- Keeps walls off two neighbouring propellers of a small quadcopter, and carries its landing hoops.
- Datum for each pod: rotor axis at the body's seam, z up, +x outward along the arm. The two axes are 191 mm apart, and their arms are at 90°.
- Propeller: 133 mm across, its blades sweeping z 26 to 38.
- Pod: a flat seat at z 8.5, reaching 72° either side of +x. Pilot holes for 1.4 mm screws lie below it, 6.3 mm out at ±45°. A tube 5.5 mm across rises through the middle.
- Arm: a pocket 4.2 x 9.8 mm at x -71.3, floor at z 8.5, with a pilot hole at x -71.
- Landing hoop: two clips at y ±73.5, z 31.5, each 5 mm long, bored 2.7 mm along x. They must not slide.
- Worst landing: 0.7 N upward at each clip of one pod.
- 0 to 35 °C, frequent knocks; 100,000 a year.

The clips fix a ring of 73.5 mm radius at z 31.5. A 2.6 mm rod leaves 5.7 mm round the blade tips. Moulded PP bends in a knock and springs back.

Each ring hangs on two spokes at ±60° and a post in the arm's pocket. The spokes are oval and on edge, 2.4 wide and 4 mm high at the hub. Without the post, a landing would bend the ring most, between clip and spoke: 0.7 N x 37 mm on 1.7 mm³ is 15 MPa, against PP's yield near 25. The spokes stay low out to 36 mm and then rise to the ring from below, about 5 mm clear of the blades. The post's flanges slope away under the blade tips.

Collars 5 mm across stand either side of each clip, 5.4 mm apart, and stop it sliding. Two 2.2 mm arcs tie the rings together. The part is symmetric about the line midway between its pods, so one mould serves both sides of the craft.

The part in build123d (millimetres):

```python
"""Guard."""

import math
from copy import deepcopy
from functools import cache
from build123d import *

ARM = 135  # middle of the craft to each rotor axis
CORNERS = {"front left": 315, "front right": 225, "rear right": 135, "rear left": 45}  # heading of each arm
RIB = 0.7
DRAFT = 1
FINE_DRAFT = 0.6
PLAY = 0.1
CLEAR_HOLE = 1.6
HEAD_ROOM = 3.1
WELL = HEAD_ROOM + 2 * RIB
WELL_FLOOR = 1
RING_R, RING_Z, ROD = 73.5, 31.5, 2.6
LINK_ROD = 2.2
INNER_LINK, OUTER_LINK = (65, 233), (128.5, 309)  # x at its middle; bearing on the ring at which it ends
SPOKE_ANGLE, SPOKE_WIDE, SPOKE_Z = 60, 2.4, 10.7
SPOKE = [(11.9, SPOKE_Z, 0, 4), (36, SPOKE_Z, 12, 3.7), (71.5, 27, 45, 2.6), (RING_R, RING_Z, 66, 2.5)]  # oval sections: radius, z, tilt, height
HUB_R, HUB_ANGLE, HUB_BOTTOM, HUB_TOP = 12.5, 72, 8.5, 13
HUB_SCREW_R, HUB_SCREW_ANGLE = 6.3, 45
POST_X, POST_DEEP, POST_WIDE, POST_WALL, POST_BOTTOM, POST_TOP = -71.3, 4, 9.6, 0.8, 8.5, 33
POST_SCREW = [(-71, 0)]  # the craft's weight would lift the post out of its socket
CLIP_LONG = 5
COLLAR, COLLAR_LONG = 5, 1.2
TUBE = 5.6
PODS = {name: Rot(0, 0, heading) * Pos(ARM, 0, 0) for name, heading in CORNERS.items()}
PITCH = ARM * math.cos(math.radians(45))  # x and y of a rotor axis


def polar(r, angle):
    return r * math.cos(math.radians(angle)), r * math.sin(math.radians(angle))


def lean(high, angle):
    return abs(high) * math.tan(math.radians(angle))


AXIS = [(0, 0)]
HUB_SCREWS = [polar(HUB_SCREW_R, way * HUB_SCREW_ANGLE) for way in (1, -1)]


def round_post(places, d, z0, z1, taper=FINE_DRAFT, mode=Mode.ADD):
    """Round bosses or holes of diameter d at z0, narrowing toward z1 by the taper."""
    r0, r1, high = d / 2, d / 2 - lean(z1 - z0, taper), abs(z1 - z0)
    axes = [Plane((x, y, z0), x_dir=(*polar(1, 100), 0), z_dir=(0, 0, z1 - z0)) for x, y in places]
    add([Solid.make_cone(r0, r1, high, axis) if taper else Solid.make_cylinder(r0, high, axis) for axis in axes], mode=mode)


def square_post(places, size, z0, z1, taper=FINE_DRAFT, mode=Mode.ADD):
    """Ribs or pockets of that size at z0, narrowing toward z1 by the taper."""
    less = 2 * lean(z1 - z0, taper)
    ends = [[Wire.make_rect(size[0] - k, size[1] - k, Plane((x, y, z))) for z, k in ((z0, 0), (z1, less))] for x, y in places]
    add([Solid.make_loft(pair, ruled=True) for pair in ends], mode=mode)


def drafted(plan, z0, z1, taper=FINE_DRAFT, mode=Mode.ADD):
    """A sketch laid at z0 and extruded to z1, narrowing by the taper."""
    solids = [Solid.extrude(Pos(0, 0, z0) * face, (0, 0, z1 - z0)) for face in plan.faces()]
    if taper:
        neutral = Plane((0, 0, z0), z_dir=(0, 0, z1 - z0))
        solids = [solid.draft(solid.faces().filter_by(lambda f: abs(f.normal_at().Z) < 0.5), neutral, taper) for solid in solids]
    add(solids, mode=mode)


def sector(r, half_angle, back=0):
    """A sector about +x, its straight sides moved out by back."""
    apex = (-back / math.sin(math.radians(half_angle)), 0)
    ends = [polar(r, way * (half_angle + math.degrees(math.asin(back / r)))) for way in (1, -1)]
    with BuildSketch() as plan:
        with BuildLine():
            Polyline(ends[0], apex, ends[1])
            ThreePointArc(ends[1], (r, 0), ends[0])
        make_face()
    return plan.sketch


def at_pods(shape, names=CORNERS):
    return [PODS[name] * deepcopy(solid) for name in names for solid in shape.solids()]


def guard_hub():
    with BuildPart() as hub:
        drafted(sector(HUB_R, HUB_ANGLE), HUB_TOP, HUB_BOTTOM)
        fillet(hub.edges().group_by(Axis.Z)[-1].filter_by(GeomType.CIRCLE), 0.8)
        with BuildPart(mode=Mode.SUBTRACT):  # cored from below, outside the screw bosses and between the spokes' roots
            drafted(sector(HUB_R - 1, SPOKE_ANGLE, -0.5), HUB_BOTTOM, HUB_TOP - 1)
            round_post(AXIS, TUBE + 4, HUB_BOTTOM, HUB_TOP, -FINE_DRAFT, Mode.SUBTRACT)
            round_post(HUB_SCREWS, WELL + 0.3, HUB_BOTTOM, HUB_TOP, -FINE_DRAFT, Mode.SUBTRACT)
        round_post(AXIS, TUBE + 2 * PLAY, HUB_TOP, HUB_BOTTOM, -FINE_DRAFT, Mode.SUBTRACT)
        round_post(HUB_SCREWS, HEAD_ROOM, HUB_BOTTOM + WELL_FLOOR, HUB_TOP, -FINE_DRAFT, Mode.SUBTRACT)
        round_post(HUB_SCREWS, CLEAR_HOLE, HUB_TOP, HUB_BOTTOM, 0, Mode.SUBTRACT)
    return hub.part


def post_channel():
    """The hollow of the post, open toward the rotor and above."""
    with BuildPart() as channel:
        square_post([(POST_X + POST_WALL + 0.5, 0)], (POST_DEEP + 1, POST_WIDE - 2 * POST_WALL), POST_BOTTOM + WELL_FLOOR, POST_TOP + 1, -FINE_DRAFT)
    return channel.part


def ring_post():
    """It plugs into the arm, and is screwed down through its floor."""
    grow = 2 * lean(RING_Z - POST_BOTTOM, FINE_DRAFT)
    with BuildPart() as post:
        square_post([(POST_X, 0)], (POST_DEEP, POST_WIDE), POST_BOTTOM, RING_Z, -FINE_DRAFT)
        square_post([(POST_X, 0)], (POST_DEEP + grow, POST_WIDE + grow), RING_Z, POST_TOP, DRAFT)
        round_post(POST_SCREW, CLEAR_HOLE, POST_BOTTOM, POST_BOTTOM + 2 * WELL_FLOOR, 0, Mode.SUBTRACT)
        with BuildSketch(Plane.XZ):  # the flanges fall away under the blade tips
            x = POST_X - POST_DEEP / 2 + 1.5
            Polygon((x, POST_TOP + 1), (x, POST_TOP), (x + 4, POST_TOP - 4), (x + 4, POST_TOP + 1), align=None)
        extrude(amount=POST_WIDE, both=True, mode=Mode.SUBTRACT)
    return post.part


def spoke():
    """Along +x."""
    sections = []
    for r, z, tilt, high in SPOKE:
        along, up = polar(1, tilt)
        sections.append(Wire([Edge.make_ellipse(high / 2, SPOKE_WIDE / 2, Plane((r, 0, z), x_dir=(-up, 0, along), z_dir=(along, 0, up)))]))
    (r0, z0, _, _), under_ring = SPOKE[-2], RING_R - ROD / 2 + 0.05
    with BuildPart() as part:
        add(Solid.make_loft(sections, ruled=True))
        with BuildSketch(Plane.XZ):  # flat sides under the ring, so that it leaves the mould
            Polygon((under_ring, z0 + (RING_Z - z0) * (under_ring - r0) / (RING_R - r0)), (RING_R, RING_Z), (under_ring, RING_Z), align=None)
        extrude(amount=SPOKE_WIDE / 2 + 0.05, both=True)
    return part.part


@cache
def cage():
    """One ring with its collars, spokes, hub and post."""
    with BuildPart() as part:
        with Locations((0, 0, RING_Z)):
            Torus(RING_R, ROD / 2)
        off = math.degrees((CLIP_LONG / 2 + 2 * PLAY + COLLAR_LONG / 2) / RING_R)
        for angle in (90 - off, 90 + off, -90 - off, -90 + off):  # collars beside each clip
            with Locations(Rot(0, 0, angle) * Pos(RING_R, 0, RING_Z) * Rot(90, 0, 0)):
                Cylinder(COLLAR / 2, COLLAR_LONG)
        for angle in (SPOKE_ANGLE, -SPOKE_ANGLE):
            add(Rot(0, 0, angle) * spoke())
        add(guard_hub())
        add(ring_post())
        add(post_channel(), mode=Mode.SUBTRACT)
    return part.part


@cache
def make_guard():
    """The front and the rear cage of one side, joined by two links. The origin is the middle of the craft at the seam, 135 mm inward along the arm from each pod's datum."""
    with BuildPart() as guard:
        add(at_pods(cage(), ("front left", "rear left")))
        for middle, bearing in (INNER_LINK, OUTER_LINK):
            x, y = (PITCH + v for v in polar(RING_R, bearing))
            way = Edge.make_three_point_arc((x, -y, RING_Z), (middle, 0, RING_Z), (x, y, RING_Z))
            with BuildSketch(Plane(way @ 0, x_dir=(0, 0, 1), z_dir=way % 0)):
                Circle(LINK_ROD / 2)
            sweep(path=way)
    return guard.part


result = make_guard()
```
